This is the front half of a walking toy's body. It carries the gears and the front legs. Positions are (sideways, up) in mm from the floor under the middle; depths count from the front face.

- Two crank hubs, 6.4 across, turn at (±16.5, 39). Their gears reach 14.4 from the axis and must be out of reach of fingers.
- While the gears go in, a 2 mm pin through each crank gear sets its tooth; it stands in the front half at (±25, 39).
- Two fixed 2 mm steel axles stand at (6.2, 52.4) and (0, 39); their gears start 3.2 deep.
- Rockers with 6.4 bores swing close to the face: 4.2 long with up to 45 N at (±39, 25.5), and 7.6 long at (±41.5, 61). Pegs with a 4 mm shank and a 3 mm hexagon tip retain them; the shoulders sit 0 and 3.6 in front of the face.
- The rear half meets it 12.5 deep, with four 2.3 x 8 screws at (±31.4, 26.1) and (±33.8, 61.2). Round each screw a pillar's end, 5.05 across, enters it by 1 mm.
- A motor's pinion, 5.3 across, turns at (0, 62), from 2.5 to 7.5 deep. The motor's cradle, on the rear half, is about 23 wide and 18 high round the same axis and reaches forward to 8.8 deep.
- A claw is located at (±25, 61) and screwed from behind at (±27.8, 65.2).
- A battery holder's nose, 5.6 wide with its top at height 76, snaps in behind the face.
- 50,000 a year.

So many seats in one piece call for injection moulding, and ABS is tough enough for a toy and springs at the snap. The main wall is 1.6 mm, with 0.8 mm radii at the inside corners of the gear case. That case is a 1.4 mm wall with a roof round the gears. A slot in the face, 10.6 x 5 mm, is too narrow for a fingertip.

Each rocker turns on a moulded 6.2 mm sleeve, with the peg inside. At 45 N, acting 2.3 mm from the face, the lower sleeve sees 45 x 2.3 / 18.7 = 5.5 MPa. The crank hubs run in 6.6 mm bores, 3 mm long. The axles press into bosses 2 mm deep.

The screw wells put the heads 10 mm behind the face, so that an 8 mm screw reaches well into the rear half. A 3.6 mm dowel locates each claw beside its screw. On top, a thin loop 14 mm wide bends back to let the holder's nose in.

The model, in build123d:

```python
"""Front shell. x runs sideways and y up from the floor under the middle; z = 0 is the front face and z runs outward, so depths are negative."""

from math import cos, radians, sin, sqrt, tan
from build123d import *

DRAFT = 1.0
DEEP_DRAFT = 0.6  # on the sleeves and in deep holes
COVE = 0.8  # radius of the inside corners between the shells' walls
PIN_PRESS = 0.03  # of the axles, which lie captive between the shells
SLIP = 0.1  # where a peg's barbs hold
SNAP_ROOM = 0.15  # over the holder's nose, so that it springs in
PLAY = 0.2  # between pieces that turn on each other
EDGE = 0.4  # added to the cove's radius in the upper corners of the gear case
LEAD_IN = 0.3
SCREW_HEAD = 4.4
SCREW_HOLE = 2.6
CRANK = (16.5, 39)
LOWER_PIVOT = (39, 25.5)
UPPER_PIVOT = (41.5, 61)
PEG_D = 4
PEG_HEX = 3
PEG_SEAT = PEG_HEX + SLIP / 2
PEG_LAND = 1.6  # from the shoulder to the barbs
BARB = 0.4
EYE_L = 4.2
JOURNAL_D = 6.2  # the rockers turn on a sleeve round the peg, which takes a sideways pull on the foot
SHANK = EYE_L + 2 * PLAY
MID_SEAT = 3.6  # from the shell's face to the shoulder of the upper pivot's peg
HALF_DEPTH = 12.5
WALL = 1.6
RIM_H = 4
SHOULDER = (25, 71.4)
CASE_TOP = 67
CASE_R = 16.5  # wall round the crank gears
CASE_WALL = 1.4
CASE_HALF = 24.7
SHELL_SIDE = [(0, 12.4, 0), (10.5, 14.4, 16), (21.5, 21.4, 9), (43.4, 21.4, 3), (43.4, 29.8, 3), (33.4, 33.5, 4), (33.4, 39.5, 8),
              (39.7, 52.5, 3), (45.8, 55.2, 3), (46.7, 65.6, 3.5), (34.3, 65.4, 1), (30.3, SHOULDER[1], 1)]  # x, y, corner radius
UPPER_POCKET = [(22, 45, 0), (34.1, 45, 0), (38.4, 53.9, 3), (44.1, 56.4, 1.5), (44.7, 63.7, 1.7), (33.4, 63.6, 1.5), (29.4, 69.6, 1), (26.6, 69.6, 1), (26.6, 65, 0.5), (22, 65, 0)]
LOWER_POCKET = [(21, 23, 0), (41.6, 23, 1.2), (41.6, 28.6, 1.2), (33, 31.7, 0), (21, 31.7, 0)]
LOWER_FLOOR = 2.8
BELLY_POCKET = [(0, 14.4, 0), (9.8, 16.2, 8), (18, 21.3, 1), (18, 24, 0)]
PRONG_W = 5.4
PRONG_TIP = 3
CASE_SCREWS = [(31.4, 26.1), (33.8, 61.2)]
WELL_D = 5.4
WELL_TUBE = 8.3
COLLAR = 0.4  # widens the foot of a tube or pillar, up to the rim
WELL_FLOOR = 1.5
PILLAR_D = 5.4
PILLAR_SPIGOT = 1  # enters the front shell
MOUTH = (10.6, 5)  # slot between the eyes, over the motor's pinion
RELIEF = 0.4  # height of the belly plates
BELLY_RIDGE = [(0, 29, 2), (13, 24.3, 40), (28, 21.9, 0), (28, 21.4, 0), (13, 23.5, 40), (0, 28.1, 1.5)]
BELLY_PLATES = [[(0.5, 27.2, 0.3), (0.5, 22.4, 0.5), (3.6, 22.4, 1.6), (4.1, 26.4, 0.7)],
                [(0.5, 21.8, 0.4), (0.5, 18.1, 0.4), (3.6, 18.3, 0.7), (3.4, 20.8, 1.2)],
                [(0.5, 17.5, 0.4), (0.5, 14, 0.3), (3.2, 15, 1.4), (3.5, 17.6, 0.6)],
                [(5.6, 25.6, 0.5), (4.6, 20, 0.4), (9, 20.6, 6), (13.8, 19.8, 1), (18.8, 21.7, 0.3)],
                [(4.9, 19.3, 0.5), (4.4, 14.5, 0.3), (9.5, 16.1, 6), (13.4, 19.1, 0.4), (9, 19.9, 6)]]
LOOP = (14, 1.3, 78.2)  # width, thickness and top of the sprung loop that holds the holder's front down
NOSE = (5.6, 0.8, 76)  # width, catch and top of the holder's nose; the loop bends back over it with 11 N and 1.9% of strain
MODULE = 0.5
MOTOR_TEETH = 8
FIRST_TEETH = (38, 9)
SECOND_TEETH = (50, 10)
FIRST_LEAN = 25  # the first axle stands this far right of plumb over the second
TIMING = (8.5, 2)  # radius and diameter of a hole in each crank gear, opposite its key, for the pin that sets its phase
BEARING_DEPTH = 3
AXLE_D = 2  # ISO 2338, 2 x 16
AXLE_DEPTH = 1
AXLE_BOSS = 4.4
HUB_D = 6.4
BEARING_BOSS = 9.4
MOTOR_D = 20.1
MOTOR_FLATS = 15.1
MOTOR_DEPTH = 10.3
MOTOR_ROOM = 0.3  # a side, between the motor and its cradle on the rear shell
BULKHEAD = 1.5
CRADLE_WALL = 1.2
ROOT_AT = (25, 61)
DOWEL = (3.6, 3)  # on the shell, at the root's lower end
CLAW_SCREW = (27.8, 65.2)  # driven from behind, through the rear shell


def polar(start, length, angle):
    return start[0] + length * cos(radians(angle)), start[1] + length * sin(radians(angle))


SECOND_AXLE = (0, CRANK[1])
FIRST_AXLE = polar(SECOND_AXLE, MODULE * (FIRST_TEETH[1] + SECOND_TEETH[0]) / 2, 90 - FIRST_LEAN)
MOTOR_AXIS = (0, FIRST_AXLE[1] + sqrt((MODULE * (MOTOR_TEETH + FIRST_TEETH[0]) / 2) ** 2 - FIRST_AXLE[0] ** 2))
TOP = (Align.CENTER, Align.CENTER, Align.MAX)


def both_sides(*points):
    return [(side * x, y) for x, y in points for side in (1, -1)]


def rounded(corners):
    """A polygon from (x, y, corner radius)."""
    with BuildSketch() as outline:
        with BuildLine():
            Polyline(*[corner[:2] for corner in corners], close=True)
        make_face()
        for x, y, radius in corners:
            if radius:
                fillet(outline.vertices().sort_by_distance((x, y, 0))[0], radius)
    return outline.sketch


def flipped(corners):
    return [(-x, y, radius) for x, y, radius in reversed(corners)]


def drafted(outline, start, end, angle=DRAFT):
    """The outline, extruded from z = start to z = end and narrowing on the way."""
    prisms = [Solid.extrude(face.moved(Pos(0, 0, start)), (0, 0, end - start)) for face in outline.faces()]
    mouth = Plane((0, 0, start), z_dir=(0, 0, end - start))
    return [prism.draft([wall for wall in prism.faces() if abs(wall.normal_at().Z) < 0.5], mouth, angle) for prism in prisms]


def plan(x0, x1, y0, y1, radius=0):
    return rounded([(x0, y0, radius), (x1, y0, radius), (x1, y1, radius), (x0, y1, radius)])


def pocket(outline, mouth, floor, radius=COVE, angle=DRAFT):
    """The room of a pocket from z = mouth to z = floor, with a cove all round its floor."""
    room = drafted(outline, mouth, floor, angle)[0]
    return room.fillet(radius, room.faces().sort_by(Axis.Z)[0 if floor < mouth else -1].edges())


def cove(outline, root, end, radius=COVE, angle=DRAFT):
    """The rounded foot of a wall that runs from z = root toward z = end; its sole lies in the floor."""
    way = 1 if end > root else -1
    with BuildPart() as foot:
        add(drafted(outline, root, root + way * (radius + PLAY), angle))
        corner = foot.faces().sort_by(Axis.Z)[0 if way > 0 else -1].edges()
        with BuildSketch(Plane.XY.offset(root)):
            add(outline)
            offset(amount=radius + SLIP)
        extrude(amount=-way * PLAY)
        fillet([edge for edge in foot.edges() if any((edge @ 0.5 - other @ 0.5).length < 1e-4 for other in corner)], radius)
    return foot.part


def tapered(diameter, start, end, draft=DRAFT):
    """A round boss or cored hole from z = start to z = end, narrowing on the way."""
    way = 1 if end > start else -1
    return Solid.make_cone(diameter / 2, diameter / 2 - abs(end - start) * tan(radians(draft)), abs(end - start), Plane((0, 0, start), z_dir=(0, 0, way)))


def bore(diameter, mouth, end):
    """A straight seat from z = mouth to z = end, with a lead-in at its mouth."""
    way = 1 if end > mouth else -1
    at = Plane((0, 0, mouth), z_dir=(0, 0, way))
    return Solid.make_cylinder(diameter / 2, abs(end - mouth), at).fuse(Solid.make_cone(diameter / 2 + LEAD_IN, diameter / 2, LEAD_IN, at))


def cored(diameter, mouth, end):
    """A deep hole that narrows from z = mouth to z = end, with a lead-in at its mouth."""
    lead_in = tapered(diameter + 2 * LEAD_IN, mouth, mouth + (end - mouth) * 0.4 / abs(end - mouth), 45)
    return tapered(diameter, mouth, end, DEEP_DRAFT).fuse(lead_in)


def hexagon(flats):
    with BuildSketch() as outline:
        RegularPolygon(flats / 2, 6, major_radius=False)
    return outline.sketch


def hex_seat(flats, mouth, end):
    """A hexagon seat from z = mouth to z = end."""
    return Solid.extrude(hexagon(flats).face().moved(Pos(0, 0, mouth)), (0, 0, end - mouth))


def peg_seat(face, back):
    """A peg's hexagon from z = face; its land ends in a square ledge for the barbs, and it runs on wider to z = back."""
    land = face - PEG_LAND
    return [hex_seat(PEG_SEAT, face, land), *drafted(hexagon(PEG_SEAT + 2 * BARB + SLIP), land, back, -DRAFT)]


def journal(start, seat):
    """The sleeve that an eye turns on, from z = start; a peg's shank stands in it on z = seat."""
    top = seat + SHANK - SLIP
    with BuildPart() as sleeve:
        add(tapered(JOURNAL_D, start, top, DEEP_DRAFT))
        chamfer(sleeve.edges().group_by(Axis.Z)[-1], LEAD_IN)
        add(cored(PEG_D + 0.15, top, seat), mode=Mode.SUBTRACT)
    return sleeve.part


def motor_outline(grow=0.0, radius=0.0):
    with BuildSketch() as outline:
        Circle(MOTOR_D / 2 + grow)
        Rectangle(2 * MOTOR_D, MOTOR_FLATS + 2 * grow, mode=Mode.INTERSECT)
        if radius:
            fillet(outline.vertices().filter_by(lambda corner: abs(corner.Y) > 1), radius)
    return outline.sketch


def shell(front):
    """What both shells have: the rimmed shield, its prong, the gear case with its roof, the crank bearings and the leg pivots."""
    crest = [(*SHOULDER, 0.6), (SHOULDER[0], CASE_TOP, 0)] if front else []
    side = SHELL_SIDE[1:] + crest
    with BuildSketch() as shield:
        add(rounded([(*SHELL_SIDE[0][:2], 22)] + side + flipped(side)))
        with Locations((0, PRONG_TIP + 10)):
            SlotOverall(20, PRONG_W, rotation=90)
    with BuildSketch() as case:
        with Locations(SECOND_AXLE):
            SlotCenterToCenter(2 * CRANK[0], 2 * CASE_R)
        add(plan(-CASE_HALF, CASE_HALF, CRANK[1], CASE_TOP))
        fillet(case.vertices().filter_by_position(Axis.Y, CRANK[1] + 1, CASE_TOP - 1), COVE + PLAY)
    with BuildSketch() as room:
        with Locations(SECOND_AXLE):
            SlotCenterToCenter(2 * CRANK[0], 2 * (CASE_R - CASE_WALL))
        add(plan(CASE_WALL - CASE_HALF, CASE_HALF - CASE_WALL, CRANK[1], CASE_TOP - CASE_WALL))
        fillet(room.vertices().group_by(Axis.Y)[-1], COVE + EDGE)
    with BuildSketch() as belly:
        add(rounded([(*BELLY_POCKET[0][:2], 20)] + BELLY_POCKET[1:] + flipped(BELLY_POCKET[1:])))
        with Locations((0, PRONG_TIP + 10)):
            SlotOverall(20 - 2 * WALL, PRONG_W - 2 * WALL, rotation=90)
        fillet(belly.vertices().filter_by(lambda corner: abs(corner.X) < PRONG_W / 2 and corner.Y > BELLY_POCKET[0][1]), 1)
    plate = drafted(shield.sketch, -RIM_H, 0)[0]
    with BuildPart() as half:
        add(plate)
        add([pocket(outline, -RIM_H, -WALL) for outline in (rounded(UPPER_POCKET), rounded(flipped(UPPER_POCKET)), belly.sketch)], mode=Mode.SUBTRACT)
        for corners in (LOWER_POCKET, flipped(LOWER_POCKET)):
            add(drafted(rounded(corners), -RIM_H, -LOWER_FLOOR), mode=Mode.SUBTRACT)
        add(drafted(plan(CASE_WALL - CASE_HALF, CASE_HALF - CASE_WALL, CASE_TOP - CASE_WALL / 2, SHOULDER[1] + 5), -RIM_H, -WALL), mode=Mode.SUBTRACT)
        add(drafted(case.sketch, -WALL, -HALF_DEPTH))
        add(cove(case.sketch, -WALL, -HALF_DEPTH) & plate)
        add(pocket(room.sketch, -HALF_DEPTH, -WALL), mode=Mode.SUBTRACT)
        with Locations(*both_sides(CRANK)):
            add(tapered(BEARING_BOSS, -WALL, -BEARING_DEPTH))
            add(bore(HUB_D + PLAY, 0, -BEARING_DEPTH), mode=Mode.SUBTRACT)
        with Locations(*both_sides(UPPER_PIVOT)):
            add(journal(0, MID_SEAT))
            add(peg_seat(MID_SEAT, -WALL - COVE), mode=Mode.SUBTRACT)
        with Locations(*both_sides(LOWER_PIVOT)):
            add(journal(0, 0))
            add(peg_seat(0, -LOWER_FLOOR), mode=Mode.SUBTRACT)
    return half.part


with BuildPart() as front:
    add(shell(front=True))
    with Locations(*both_sides(CASE_SCREWS[1])):
        add(tapered(WELL_TUBE + COLLAR, -WALL, -RIM_H))
    with Locations(*both_sides(*CASE_SCREWS)):  # screw wells, each with a socket for the rear shell's pillar
        add(tapered(WELL_TUBE, -WALL, -HALF_DEPTH))
        add(tapered(WELL_D, 0, PILLAR_SPIGOT + WELL_FLOOR - HALF_DEPTH, DEEP_DRAFT), mode=Mode.SUBTRACT)
        add(bore(PILLAR_D, -HALF_DEPTH, PILLAR_SPIGOT - HALF_DEPTH), mode=Mode.SUBTRACT)
        Cylinder(SCREW_HOLE / 2, HALF_DEPTH, align=TOP, mode=Mode.SUBTRACT)
    with Locations(FIRST_AXLE, SECOND_AXLE):
        add(tapered(AXLE_BOSS, -WALL, -BEARING_DEPTH))
        add(bore(AXLE_D - PIN_PRESS, -BEARING_DEPTH, -AXLE_DEPTH), mode=Mode.SUBTRACT)
    with Locations(*both_sides((CRANK[0] + TIMING[0], CRANK[1]))):  # sockets for the setting pins
        add(tapered(AXLE_BOSS, -WALL, -BEARING_DEPTH))
        add(bore(TIMING[1], -BEARING_DEPTH, -WALL), mode=Mode.SUBTRACT)
    cradle = motor_outline(CRADLE_WALL + MOTOR_ROOM + PLAY).moved(Pos(*MOTOR_AXIS))
    add(drafted(cradle, -HALF_DEPTH, BULKHEAD + PLAY - MOTOR_DEPTH), mode=Mode.SUBTRACT)  # the roof closes round the motor's cradle
    with BuildSketch() as loop:
        add(plan(-LOOP[0] / 2, LOOP[0] / 2, CASE_TOP - CASE_WALL / 2, LOOP[2], 0.5))
        add(plan(-NOSE[0] / 2 - PLAY, NOSE[0] / 2 + PLAY, CASE_TOP + 2, NOSE[2] + SNAP_ROOM, PLAY), mode=Mode.SUBTRACT)
    add(drafted(loop.sketch, -WALL, -WALL - LOOP[1]))
    with BuildSketch():
        with Locations(MOTOR_AXIS):
            SlotOverall(*MOUTH)
    extrude(amount=-WALL, taper=DRAFT, mode=Mode.SUBTRACT)
    with Locations(*both_sides(ROOT_AT)):  # a dowel and a screw for each claw
        add([tapered(DOWEL[0], 0, DOWEL[1] - LEAD_IN), tapered(DOWEL[0] - SLIP, DOWEL[1] - LEAD_IN, DOWEL[1], 45)])
    with Locations(*both_sides(CLAW_SCREW)):
        add([tapered(SCREW_HEAD + 2 * PLAY, -RIM_H, -WALL), tapered(SCREW_HOLE, 0, -WALL)], mode=Mode.SUBTRACT)
    with BuildSketch():  # belly plates
        add(rounded(BELLY_RIDGE + flipped(BELLY_RIDGE[1:-1])))
        for plate in BELLY_PLATES:
            add([rounded(plate), rounded(flipped(plate))])
    extrude(amount=RELIEF, dir=(0, 0, 1))

result = front.part
```
